- Joins the level top of a sheet fender to a roof rail above it, on a robot that drives through brush.
- The gap between the fender's top and the rail's underside is 57 mm; this is the datum line, and both holes lie on it.
- Below: 2.3 mm aluminium sheet with a 5.5 mm hole, M5 x 16 screw from underneath.
- Above: a 30 mm wide rail with a 5.5 mm hole. An M5 x 35 screw comes down through it and reaches 14 mm below the rail.
- Load: 26 N from a muddy fender at 2 g, and sideways knocks from branches.
- 80 needed a year.

The post is a spacer that is screwed at both ends, so I want a stock section with a hole already along its axis. A 20 mm slotted profile in 6063-T6 has a 4.2 mm core bore, the right size for an M5 thread. Sawing to 57 mm and tapping both ends is all the work.

Each thread is 18 mm deep. Both screws reach about 14 mm in, nearly three diameters, and 21 mm stay untapped between them. The 26 N load is trivial for either.

The width matters more than the strength. A 20 mm square end spreads a branch's knock over the thin fender sheet, where a slim round spacer would dent it. It also stays within the 30 mm rail. The piece is anodised after tapping.

The model, in FreeCAD:

```python
"""Fender post."""

import math
import FreeCAD as App
import Part
from FreeCAD import Vector

PLATE_T = 3.04  # aluminium sheet, and steel for the bumper arms
TUB_TOP = 427
SPACER_T = 2
COVER_Z = TUB_TOP + SPACER_T
DECK_TOP = COVER_Z + PLATE_T
PROFILE_20 = dict(size=20, slot=6.2, lip=1.6, cavity=11, shoulder=6.5, core=3.9, bore=4.2, corner=1.5)  # slot 6, for M5 hammer nuts
END_TAP = {8: 25, 5: 18}  # depth of the threads in the profiles' ends
FENDER_TOP = 375
FENDER_POST_L = DECK_TOP - FENDER_TOP


def outline(corners):
    """A flat shape through corners (x, y, radius)."""
    points = [Vector(x, y, 0) for x, y, _ in corners]
    arcs = []
    for i, (x, y, radius) in enumerate(corners):
        corner = points[i]
        back = (points[i - 1] - corner).normalize()
        ahead = (points[(i + 1) % len(points)] - corner).normalize()
        half_angle = back.getAngle(ahead) / 2
        reach = radius / math.tan(half_angle)
        middle = (back + ahead).normalize() * (radius / math.sin(half_angle) - radius)
        arcs.append((corner + back * reach, corner + middle, corner + ahead * reach))
    edges = []
    for i, (start, middle, end) in enumerate(arcs):
        edges.append(Part.Arc(start, middle, end).toShape())
        edges.append(Part.LineSegment(end, arcs[(i + 1) % len(arcs)][0]).toShape())
    return Part.Face(Part.Wire(edges))


def profile_corners(p):
    """The outside of a slotted profile."""
    half, slot, cavity, under = p["size"] / 2, p["slot"] / 2, p["cavity"] / 2, p["size"] / 2 - p["lip"]
    flank = [(half, slot, 0.4), (under, slot, 0.4), (under, cavity, 0.4), (p["shoulder"], cavity, 0.4), (p["core"], cavity - p["shoulder"] + p["core"], 0.4)]
    side = [(x, -y, r) for x, y, r in flank] + flank[::-1] + [(half, half, p["corner"])]
    return [(x * c - y * s, x * s + y * c, r) for c, s in ((1, 0), (0, 1), (-1, 0), (0, -1)) for x, y, r in side]


p, length, tapped = PROFILE_20, FENDER_POST_L, (5, (0, 1))  # profile, length, tapped ends (thread, which ends)

bar = outline(profile_corners(p)).extrude(Vector(0, 0, length))
bar = bar.cut(Part.makeCylinder(p["bore"] / 2, length))
thread, ends = tapped
for end in ends:
    bar = bar.cut(Part.makeCylinder(thread / 2, 2 * END_TAP[thread], Vector(0, 0, end * length - END_TAP[thread])))

result = bar
Part.show(result)
```
